Twenty-four tube fittings and 52 clamp screws have to share one small face of a synthesizer's valve stack. This part holds the fittings down and spreads the clamping. Datum: middle of the face, mm.

- It lies on a 190 x 40 plastic block that must be pressed evenly.
- 1/4-28 UNF fittings: x −78.2 to 78.2 in steps of 6.8, y alternately +7.5 and −7.5. Each pushes a ferrule, 4.4 across, onto the plastic with about 240 N. Their threads start 2 above the plastic.
- Six of them are column adapters with a 10 mm shoulder, whose underside is 6.5 above the plastic.
- M3 x 12 socket screws: y ±14, x −81.6 to 81.6 in steps of 6.8, and (±88, 0), at about 0.9 kN each. They must reach 9 below the plate's underside.
- Solvents, acids and iodine drip on it.
- 40 a year.

Fifty-two screws pull with about 47 kN in all, and the plate must pass that on evenly while wet with acid and iodine. Stainless 316 is stiff and stands brief drips; aluminium would corrode sooner. Iodine and acid left standing pit even 316, so drips must be wiped up at once. No cloth gets into the 0.25 mm gap round the sunk screw heads: there they must be rinsed out with a few drops of ethanol and blotted up with paper.

The plate is 6 mm thick, which stays 0.5 mm under the adapters' shoulders. Fitting threads start 2 mm up, so 4 mm engage: more than four turns for 240 N.

A screw's axis is 7.3 mm from the nearest port, and an adapter's shoulder reaches 5 mm out, over the screw heads. So the 3 mm heads are sunk 3.1 mm, which leaves 2.9 mm of steel under them and lets the screws reach 9.1 mm below the plate. The counterbores are 6 mm across, because at a pitch of 6.8 mm that leaves 0.8 mm between neighbours.

The plate is milled from flat bar and tumbled, and its underside is ground flat.

The model, in CadQuery:

```python
"""Main fitting plate."""

import cadquery as cq

UNF_D = 6.35  # 1/4-28 UNF
LEAD_IN = 0.3
CLEAR_M3 = 3.4
PLATE_T = 6
CLAMP_BORE = 6
CLAMP_SINK = 3.1
WEIR_SPAN = 2.5
GALLERY_OFFSET = 6.25
MAIN = (190, 40)
CELL_PITCH = 6.8
MAIN_CELLS = 24
MAIN_ROW = [((k - (MAIN_CELLS - 1) / 2) * CELL_PITCH, 1 if k % 2 == 0 else -1) for k in range(MAIN_CELLS)]
MAIN_PORTS = [(x, side * (GALLERY_OFFSET + WEIR_SPAN / 2)) for x, side in MAIN_ROW]
MAIN_CLAMP_ROW, MAIN_CLAMP_END = 14, 88
MAIN_CLAMPS = [((k - MAIN_CELLS / 2) * CELL_PITCH, side * MAIN_CLAMP_ROW) for side in (-1, 1) for k in range(MAIN_CELLS + 1)[::-side]]
MAIN_CLAMPS += [(-MAIN_CLAMP_END, 0), (MAIN_CLAMP_END, 0)]

size = MAIN
ports = MAIN_PORTS
clamps = MAIN_CLAMPS

plate = (
    cq.Workplane("XY")
    .box(*size, PLATE_T, centered=(True, True, False))
    .faces(">Z")
    .workplane()
    .pushPoints(ports)
    .cskHole(UNF_D, UNF_D + 2 * LEAD_IN, 90)  # 1/4-28 UNF, through
    .faces(">Z")
    .workplane()
    .pushPoints(clamps)
    .cboreHole(CLEAR_M3, CLAMP_BORE, CLAMP_SINK)
)

result = plate
```
